An output arm joins a hobby servo's shaft to a steering rod or robot link. The shaft has the standard 25-tooth spline, 5.9 mm over the tips and 5.3 mm at the root, and enters the arm by 3.5 mm from its underside, which is the datum; an M3 thread in the shaft's end is there for an optional axial screw. Links bolt on with M3 screws at 20.5 and 24.5 mm from the axis. At stall the arm passes on 4.41 N·m, which is 180 N at the outer hole, in both directions and without play on the spline. The servo's cover lies 1.4 mm below the datum, and 8 mm is free above it. Owners fit and remove the arm with a hex key, outdoors and in the wet. Plan for 15,000 a year.

Play on the spline is the main problem, so the hub clamps. It is milled from 6061-T6, broached 0.025 mm larger than the spline all round, and slit 0.9 mm wide from its back edge to a 3 mm relief hole in the arm, which ends the slit without a sharp notch. Two M2 screws cross the slit, one on each side of the shaft and from opposite sides. Their heads sit in niches cut into the 14.4 mm hub.

Stall puts 4.41 N·m / 2.8 mm / 22 = 72 N on each serration that the slit leaves. Over some 2.7 mm of full engagement that is about 96 MPa, which the aluminium bears. A 6.2 mm countersink helps the spline in.

The hub is 5.6 mm high. The arm is 7.2 mm wide and 3.9 mm thick, and a pad under its tip gives both M3 threads some 5.3 mm. A dish in the top takes the axial screw's head.

The part in CadQuery (millimetres):

```python
"""Horn."""

import math
import cadquery as cq

LEAD_IN = 0.2
M16, M2, M3 = 1.6, 2, 3
CLEAR = {M16: 1.8, M2: 2.2, M3: 3.2}
SPLINE_TEETH = 25
SPLINE_D = 5.9
SPLINE_ROOT_D = 5.3
SPLINE_LAND = 0.1
SPLINE_TOP = 46.4
HORN_Z = 42.9
HUB_R, HUB_H, ARM_W, ARM_T, BLEND_R, HORN_EDGE = 7.2, 5.6, 7.2, 3.9, 10, 0.3
HORN_HOLES, HOLE_SINK, TIP_PAD_W = (20.5, 24.5), 3.5, 5.6
DISH_D, DISH_DEPTH, SLIT_W, RELIEF_X, RELIEF_D = 8.6, 1.2, 0.9, 9, 3
CLAMP_X, CLAMP_Z, CLAMP_SEAT, NICHE_W, NICHE_TOP, NICHE_R = 5, 1.9, 2.5, 5.6, 4, 1.1
SOCKET_DEPTH, SOCKET_PLAY, SOCKET_MOUTH = SPLINE_TOP - HORN_Z, 0.025, 6.2  # on the standard 25T servo spline


def polar(r, angle):
    return r * math.cos(angle), r * math.sin(angle)


def horn_outline(z):
    blend_x = math.sqrt((HUB_R + BLEND_R) ** 2 - (ARM_W / 2 + BLEND_R) ** 2)
    joint_angle = math.atan2(ARM_W / 2 + BLEND_R, blend_x)
    return (
        cq.Workplane("XY", origin=(0, 0, z))
        .moveTo(-HUB_R, 0)
        .threePointArc(polar(HUB_R, (math.pi + joint_angle) / 2), polar(HUB_R, joint_angle))
        .tangentArcPoint((blend_x, ARM_W / 2), relative=False)
        .lineTo(HORN_HOLES[1], ARM_W / 2)
        .tangentArcPoint((HORN_HOLES[1] + ARM_W / 2, 0), relative=False)
        .mirrorX()
    )


def pad_outline():
    return (
        cq.Workplane("XY")
        .center(sum(HORN_HOLES) / 2, 0)
        .slot2D(HORN_HOLES[1] - HORN_HOLES[0] + TIP_PAD_W, TIP_PAD_W)
    )


def niches():
    """Room for the clamp screws' heads, one on each side of the slit."""
    return (
        cq.Workplane("XY")
        .pushPoints([(i * CLAMP_X, -i * (CLAMP_SEAT + HUB_R / 2)) for i in (1, -1)])
        .box(NICHE_W, HUB_R, NICHE_TOP, centered=(True, True, False))
        .edges("|Z")
        .fillet(NICHE_R)
    )


def all_round(side, count):
    """The corners of so many teeth, from one flank's (radius, half angle)."""
    return [polar(r, 2 * math.pi * k / count + way * a) for k in range(count) for way in (-1, 1) for r, a in side[::-way]]


def serration(grow=0):
    """The corners of the spline, so much further out."""
    root, tip = SPLINE_ROOT_D / 2 + grow, SPLINE_D / 2 + grow
    return all_round([(root, math.pi / SPLINE_TEETH - SPLINE_LAND / SPLINE_ROOT_D), (tip, SPLINE_LAND / SPLINE_D)], SPLINE_TEETH)


arm_z = HUB_H - ARM_T
top = cq.Workplane("XY", origin=(0, 0, HUB_H))
underside = cq.Workplane(cq.Plane(origin=(0, 0, 0), xDir=(1, 0, 0), normal=(0, 0, -1)))

horn = horn_outline(arm_z).extrude(ARM_T).faces(">Z").edges().chamfer(HORN_EDGE)
horn = (
    horn.union(cq.Workplane("XY").circle(HUB_R).extrude(arm_z))
    .union(pad_outline().extrude(arm_z))
    .faces("<Z")
    .edges()
    .chamfer(HORN_EDGE)
)
horn = horn.cut(cq.Workplane("XY").polyline(serration(SOCKET_PLAY)).close().extrude(SOCKET_DEPTH))
horn = horn.cut(cq.Workplane(obj=cq.Solid.makeCone(SOCKET_MOUTH / 2, 0, SOCKET_MOUTH / 2)))
horn = (
    horn.copyWorkplane(top)
    .pushPoints([(0, 0)])
    .cboreHole(CLEAR[M3], DISH_D, DISH_DEPTH)
    .faces(">Z")
    .edges("%CIRCLE")
    .filter(lambda e: abs(e.radius() - DISH_D / 2) < 0.001)
    .chamfer(LEAD_IN)
)
horn = (
    horn.copyWorkplane(underside)
    .pushPoints([(x, 0) for x in HORN_HOLES])
    .cskHole(M3, HOLE_SINK, 90)
)
horn = horn.copyWorkplane(top).pushPoints([(RELIEF_X, 0)]).hole(RELIEF_D)
horn = horn.cut(
    cq.Workplane("XY")
    .box(RELIEF_X + HUB_R, SLIT_W, HUB_H, centered=(False, True, False))
    .translate((-HUB_R, 0, 0))
)

# Two clamp screws cross the slit from opposite sides, each with its head in a niche
horn = horn.cut(niches())
for i in (1, -1):
    axis = cq.Workplane("XZ", origin=(i * CLAMP_X, 0, CLAMP_Z))
    horn = horn.cut(axis.circle(CLEAR[M2] / 2).extrude(i * HUB_R))
    axis = cq.Workplane("XZ", origin=(i * CLAMP_X, 0, CLAMP_Z))
    horn = horn.cut(axis.circle(M2 / 2).extrude(-i * HUB_R))

result = horn
```
